The top of this lift table floats 38 mm each way across the frame on track rollers. This part carries two of them under the top's middle.

- It stands on a frame rail of steel tube, 50 wide with a flat upper face, which is the datum for height.
- The rollers are type KR26: 26 in diameter, 12 wide, on a stud of 10 that is 23 long, with M10 x 1 at its end for a nut 5 high.
- The rollers turn about the rail's lengthwise direction. A flat plate of the top rides on them 37.5 above the rail.
- Other rollers carry the top's ends, so this height must be true on the finished frame.
- Worst load: 1000 kg on the middle of the top, over four such rollers, so 2.45 kN each.
- Oil, coolant and road salt.
- Each table has two, which makes 1,000 a year.

This is a block of 50 x 16 flat bar, sawn 34 high and welded across the rail. The bar's 50 matches the rail's width. At 34 it stays 3.5 below the plate that rolls over it.

Two holes of 10 lie 30 apart and 24.5 above the rail, which puts the rollers' crowns at 37.5. The thickness of 16 leaves 7 of each stud for its nut. One roller goes on each face, so equal loads balance over the weld, and each nut sits clear beside the other roller.

If one roller carries both shares, 4.9 kN acts 14.6 from the lug's middle and bends it with 72 Nm. Across the holes, where 30 of the width is left, that is 56 N/mm2. S355 takes this easily.

The holes are drilled and reamed after welding, because the heat would shift the height that has to agree with the end rollers, and a reamer alone follows the hole it finds. The lug is then powder coated with the frame, its holes plugged: a coat of 0.08 would close them to 9.84 and keep the studs out.

The part in OpenSCAD (millimetres):

```openscad
// Runner lug. Stands across a frame rail, with a KR26 track roller on each face to carry the middle of the top.

$fn = 96;
eps = 0.01;

SIDES = [-1, 1];  // near, far
DECK_Z = 196;  // from the floor to the underside of the base's rails
RAIL_T = 6;
HEIGHT = 1670;
ROLLER_D = 46;
STAGE = 680;  // rise of each of the table's two scissor crosses, as drawn
FOOT_Z = DECK_Z + RAIL_T + ROLLER_D / 2;
HEAD_Z = FOOT_Z + 2 * STAGE;
FRAME_Z = HEAD_Z + 5;
FRAME_H = 60;
FRAME_TUBE_W = 50;
FRAME_TOP = FRAME_Z + FRAME_H / 2;
TOP_T = 2.5;
MAT_T = 2;
TOP_Z = HEIGHT - MAT_T;
BRIDGE_T = 8;
RUNNER_D = 26;
RUNNER_STUD = 10;
CARRIER_T = 16;
RUNNER_LUG_H = 34;
MID_RUNNER_PITCH = 30;
MID_RUNNER_Z = TOP_Z - TOP_T - BRIDGE_T - RUNNER_D / 2;

// Reamed holes for the rollers' studs, through the lug along x.
module runner_lug_holes() {
    for (s = SIDES)
        translate([0, s * MID_RUNNER_PITCH / 2, MID_RUNNER_Z - FRAME_TOP])
            rotate([0, 90, 0])
                cylinder(d = RUNNER_STUD, h = CARRIER_T + 2 * eps, center = true);
}

difference() {
    translate([-CARRIER_T / 2, -FRAME_TUBE_W / 2, 0])
        cube([CARRIER_T, FRAME_TUBE_W, RUNNER_LUG_H]);
    runner_lug_holes();
}
```
